- Three of these hold an electric drive above a chemical valve, and keep the two in line.
- Neighbours: a plate below and a block above, facing surfaces 48.1 mm apart. Each has a seat 6.2 mm across and 2.2 mm deep on the post's axis.
- An 8-32 screw (4.17 mm) runs through the full length and clamps the stack.
- A 50 mm disc turns and rises beside it, on an axis 31.8 mm away.
- Torque between plate and block: 1.8 N m, shared by the three.
- Acid fumes and wash-down.
- 6,000 a year.

The side load is small, 1,800 / (3 x 31.8) ≈ 19 N, so straightness and square ends matter more than strength. The post is turned from bright 12.7 mm bar in stainless 303, which machines quickly at 6,000 a year, and then polished. The price is that 303 pits sooner than 316 in chloride fumes.

At 12.7 mm the bar clears the turning disc by 31.8 - 25 - 6.35 = 0.45 mm, and its broad shoulders keep the stack square.

A spigot at each end, 6.15 mm across, centres it with 0.05 mm of play. It is 2.0 mm long in a 2.2 mm seat, so the shoulder always carries the clamping load. The 4.5 mm bore lets the screw pass and still leaves 0.8 mm of wall in the spigot.

The model, in build123d:

```python
"""Post. A tube with a spigot at each end."""

from build123d import *

UNC_CLEAR = 4.5
POST_D = 12.7
POST_L = 48.1
POST_SEAT_D = 6.2
POST_SEAT_H = 2.2
PILOT_PLAY = 0.05


def turned(*points, axis=Axis.Z):
    """A round piece from its half section, given as (radius, place along the axis)."""
    with BuildPart() as part:
        with BuildSketch(Plane.XZ):
            Polygon(*(points if axis == Axis.Z else [p[::-1] for p in points]), align=None)
        revolve(axis=axis)
    return part.part


r, spigot, end, edge = POST_D / 2, (POST_SEAT_D - PILOT_PLAY) / 2, 0.2 - POST_SEAT_H, 0.3
half = [(0, end), (spigot - edge, end), (spigot, end + edge), (spigot, 0), (r - edge, 0), (r, edge)]
with BuildPart() as post:
    add(turned(*half, *[(x, POST_L - z) for x, z in half[::-1]]))
    Hole(UNC_CLEAR / 2)

result = post.part
```
